- Closes the battery opening in a drone's tail, and stays on the 5.7 kg pack as its end plate and grip.
- Datum: the centre of the hatch's inner face, x across, y up.
- The pack's end lies on this face and has M4 threads at (±60, ±35).
- The door frame is 184 × 114 mm with 8 mm corners; its opening is 152 × 92.
- M5 threads in the frame at (±84.5, 0) take captive hand screws. Their retainers press into 8 mm holes with a 5 mm long shank.
- A 3 mm foam seal lies between hatch and frame and must close to 2.1 mm.
- A gloved hand draws the pack out and carries it by this part: 56 N.
- IP54, -20 to 55 °C, sunlight.
- 120 needed yearly.

Plate, grip and stops are one piece, so the load path from hand to pack has only one joint in it, bonded and held by four M4 screws. Powder printing in PA12 makes the closed loop of the handle without a tool, and lacquer seals the pores.

The plate is 2.5 mm thick and matches the frame's outline. The handle is 120 mm wide and leaves 104 mm inside for a glove. A gloved hand also needs about 50 mm under the bar, so the handle stands 60.5 mm above the inner face: 60.5 − 8 − 2.5 = 50 mm. At a height of 38 mm it would leave only 27.5 mm, which is 22.5 mm too shallow. Its bar is 8 × 14 mm with rounded edges. With 56 N at mid-span and the ends taken as free, it sees 56 × 112 / 4 = 1.6 N m, or about 12 MPa.

Pads of 3 mm under the handle's ends spread its load. They also make the plate 5.5 mm thick at the hand screws, enough for the retainers' 5 mm shanks.

Round stops, 10 mm across and 2.1 mm high, surround these screws. They set the seal's squeeze however hard the screws are turned.

The model, in FreeCAD:

```python
"""Battery hatch."""

import FreeCAD as App
import Part
from FreeCAD import Vector

CLEAR = {3: 3.4, 4: 4.5, 5: 5.5}
GASKET_GAP = 2.1
HATCH_STOP = 10
HATCH_SIZE, HATCH_T, HATCH_SCREWS, HANDLE, HANDLE_BAR, HANDLE_FOOT = (184, 114), 2.5, (120, 70), (120, 60.5, 14), 8, (42, 30, 3)  # the handle's height leaves 50 mm under its bar for a glove
LATCH_X = 84.5
LATCH_RETAINER = (13, 8, 8)


def corners(x, y):
    return [(x, y), (-x, y), (-x, -y), (x, -y)]


def rounded_box(length, width, height, radius, x=0, z=0):
    box = Part.makeBox(length, width, height, Vector(x - length / 2, -width / 2, z))
    upright = [e for e in box.Edges if abs(e.CenterOfMass.z - z - height / 2) < 0.01]
    return box.makeFillet(radius, upright)


HATCH_HOLES, LATCHES = corners(HATCH_SCREWS[0] / 2, HATCH_SCREWS[1] / 2), [(side * LATCH_X, 0) for side in (1, -1)]

span, reach, width = HANDLE
top = HATCH_T + HANDLE_FOOT[2]

plate = rounded_box(*HATCH_SIZE, HATCH_T, 8)
plate = plate.makeChamfer(1, [e for e in plate.Edges if e.CenterOfMass.z > HATCH_T - 0.01])

foot_x = (HATCH_SIZE[0] - HANDLE_FOOT[0] - 2) / 2
feet = [rounded_box(*HANDLE_FOOT, 5, x, HATCH_T) for x in (-foot_x, foot_x)]

handle = rounded_box(span, 2 * reach, width, 2 * HANDLE_BAR, z=-width / 2)
handle = handle.cut(rounded_box(span - 2 * HANDLE_BAR, 2 * (reach - HANDLE_BAR), width, HANDLE_BAR, z=-width / 2))
handle = handle.rotated(Vector(0, 0, 0), Vector(1, 0, 0), 90)
handle = handle.cut(Part.makeBox(span, width, reach, Vector(-span / 2, -width / 2, -reach)))

part = plate.multiFuse(feet + [handle]).removeSplitter()
part = part.makeFillet(2.5, [e for e in part.Edges if abs(abs(e.CenterOfMass.y) - width / 2) < 0.01 and e.CenterOfMass.z > top + 1])

stops = [Part.makeCylinder(HATCH_STOP / 2, GASKET_GAP, Vector(x, y, -GASKET_GAP)) for x, y in LATCHES]
part = part.multiFuse(stops).removeSplitter()

for x, y in LATCHES:
    part = part.cut(Part.makeCylinder(CLEAR[5] / 2, GASKET_GAP + top + 2, Vector(x, y, -GASKET_GAP - 1)))
    part = part.cut(Part.makeCylinder(LATCH_RETAINER[2] / 2, top, Vector(x, y, 0)))
for x, y in HATCH_HOLES:
    part = part.cut(Part.makeCylinder(CLEAR[4] / 2, HATCH_T + 2, Vector(x, y, -1)))

result = part.removeSplitter()
Part.show(result)
```
